Two identical contacts meet face to face in a vacuum switch and part by 12 mm to break 630 A, 10,000 times. Each is brazed at its back to a copper stem at least 22 mm across, which ends in a central spigot 11.9 mm in diameter and 2 mm long; 0.1 mm of foil lies between stem and contact. They close at 0.7 m/s, are pressed together with up to 1,200 N and must not weld fast when closing on a 50 kA peak. Together they may lose 3 mm to erosion. A floating metal tube of 55.8 mm inside diameter surrounds them, and the open gap has to hold a 125 kV impulse. At two per switch pole, 60,000 are needed a year.

Pure copper would conduct best but weld on closing. Copper with 25% chromium conducts well enough, and its welds break easily. Copper and chromium hardly alloy, so the disc is pressed from powder, sintered and then turned all over.

A plain disc is enough for load current. At 34 mm across it leaves 10.9 mm to the surrounding tube. It is 6 mm thick: the back has a socket 12 mm across and 2 mm deep, and each disc may lose 1.5 mm, so 2.5 mm of material still covers the socket at the end of life.

The arcing edge has a 2 mm radius and the back edge 1 mm, because a sharp rim would concentrate the field and start a breakdown. The socket clears the spigot by 0.1 mm on diameter for the braze, and a 0.3 mm chamfer leads it in.

The part in CadQuery (millimetres):

```python
"""Contact. Arcing face on z = 0, socket in the back."""

import cadquery as cq

SOCKET_D = 12
SOCKET_DEPTH = 2
SOCKET_CHAMFER = 0.3
CONTACT_D, CONTACT_T, CONTACT_FACE_R, CONTACT_BACK_R = 34, 6, 2, 1

contact = (
    cq.Workplane("XY")
    .circle(CONTACT_D / 2)
    .extrude(CONTACT_T)
    .faces("<Z").edges().fillet(CONTACT_FACE_R)
    .faces(">Z").edges().fillet(CONTACT_BACK_R)
    .faces(">Z").workplane(origin=(0, 0, CONTACT_T))
    .hole(SOCKET_D, SOCKET_DEPTH)
    .faces(">Z").edges(cq.selectors.RadiusNthSelector(0)).chamfer(SOCKET_CHAMFER)
)

result = contact
```
